- Job: the bolted foot of a strut that holds the seat of a walking trainer.
- Datum: the centre of the flat face that it is bolted against, which is 220 mm wide and 40 high.
- Four M8 bolts come through that face, 31 mm to each side and 10 mm above and below the datum. Their 13 mm lock nuts go on the strut's side and need a socket.
- A 30 × 30 mm steel tube is welded to the other side at the centre. It slopes 4 degrees up or 14 degrees down, and one plate must suit both.
- The tube's far end is welded shut, and the bracket is heated later.
- Load: up to 6.6 kN, pull or push, along the strut.
- Yearly need: 600.

This is a flat plate with holes, so it is laser-cut from S235, which also welds well to the strut. It measures 84 × 40 × 10 mm, as high as the face behind it, with 3 mm corners.

When the strut pulls, the plate bends between the tube's wall and the bolts, a lever of 16 mm. Half the load on each side gives 3.3 kN × 16 mm / 667 mm³ = 79 MPa, well under the yield of 235.

The nuts' corners stay about 8 mm from the tube. The holes are 9 mm and leave 5.5 mm of steel to the upper and lower edges. A 6 mm hole in the centre opens into the tube, so hot air can escape from it. The outline and holes are symmetrical, and the slope is cut on the tube's end, so one plate serves both struts.

The model, in CadQuery:

```python
"""Strut plate. y = 0 is the face that the strut is welded to; the datum lies on the bolted face, at y = -10."""

import cadquery as cq

CLEAR = {3: 3.4, 4: 4.5, 5: 5.5, 6: 6.6, 8: 9, 10: 11}  # ISO 273 medium
VENT = 6
STRUT_BOLTS = (62, 20)
STRUT_PLATE = (84, 40, 10)

plate = (
    cq.Workplane("XZ")
    .rect(*STRUT_PLATE[:2])
    .extrude(STRUT_PLATE[2])
    .edges("|Y")
    .fillet(3)
    .faces("<Y")
    .workplane()
    .rarray(*STRUT_BOLTS, 2, 2)
    .hole(CLEAR[8])
    .faces("<Y")
    .workplane()
    .hole(VENT)  # vents the strut
)

result = plate
```
